A tracked robot of 342 kg drives over rubble with its battery just above a floor only 4.8 mm thick. Please design the guard under that floor.

Take the bend between bow and floor as datum. The battery stands from 3 to 295 mm behind it and is 266 wide. A cross wall meets the floor at 301. The hull is 330 mm wide outside, and the lower edges of its 9.5 mm steel sides are flush with the floor's underside. The floor lies 135 mm above the ground, and at least 110 must stay free.

The robot may come to rest with its whole weight on one stone. The guard should also weigh 8 kg or more, since weight here helps hold the bow down against the water jet. Mud and water will get behind it and must run out. We need 120 a year.

Two needs meet in one plain plate: armour and ballast. I use S355, 301 x 320 x 12.7 mm, laser-cut. It weighs 9.6 kg. The next thinner stock, 9.53 mm, would come to 7.2 kg and miss the weight asked for. The ground clearance stays at 122 mm.

If the robot rests on a stone at mid-width, 3.36 kN bends the plate between the hull sides with 3,360 x 0.32 / 4 = 269 N m. Spread over the full length, less the two drain holes, this is about 35 MPa. It will be higher right at the stone, but there is ample reserve.

The plate is 10 mm narrower than the hull. It bears on the lower edges of both sides and leaves a 5 mm ledge for the weld along each. The corners are rounded to 20 mm so that they do not catch on rubble.

Two 8 mm holes on the centre line, 240 mm apart, drain the gap above.

The part in build123d (millimetres):

```python
"""Skid plate. x runs aft, and the bend between bow and floor is at x = -348; z = 0 is the plate's underside, not the ground."""

from functools import cache
from build123d import *

THICK = 12.7
FLOOR_Z = 135
DECK_Z = 300
BOW_Z = 334
TAIL_X = 540
BELLY = [(-422, BOW_Z - 2), (-348, FLOOR_Z), (503, FLOOR_Z), (TAIL_X, 172), (TAIL_X, 268), (508, DECK_Z)]
BULKHEAD_X = -47
SKID = THICK
SKID_Y = 160
SKID_X, SKID_DRAIN, SKID_DRAIN_STEP = (BULKHEAD_X + BELLY[1][0]) / 2, 8, 240  # two holes drain the gap between skid plate and belly


def level(z, way=1):
    return Plane((0, 0, z), (1, 0, 0), (0, 0, way))


def boss(plane, points, d, height, mode=Mode.ADD):
    with Locations(*[plane * Pos(x, y, height / 2) for x, y in points]):
        Cylinder(d / 2, abs(height), mode=mode)


def drilled(plane, points, d, depth):
    boss(plane, points, d, -depth, Mode.SUBTRACT)


def pad(plane, length, width, height, radius=0, at=(0, 0), mode=Mode.ADD):
    with BuildSketch(plane) as sketch:
        with Locations(at):
            if 2 * radius == min(length, width):
                SlotOverall(max(length, width), 2 * radius, rotation=90 * (width > length))
            elif radius:
                RectangleRounded(length, width, radius)
            else:
                Rectangle(length, width)
    extrude(sketch.sketch, height, mode=mode)


@cache
def make_skid_plate():
    with BuildPart() as p:
        pad(Plane.XY, BULKHEAD_X - BELLY[1][0], 2 * SKID_Y, SKID, 20, (SKID_X, 0))
        drilled(level(SKID), [(SKID_X + way * SKID_DRAIN_STEP / 2, 0) for way in (-1, 1)], SKID_DRAIN, SKID)
    return p.part


result = make_skid_plate()
```
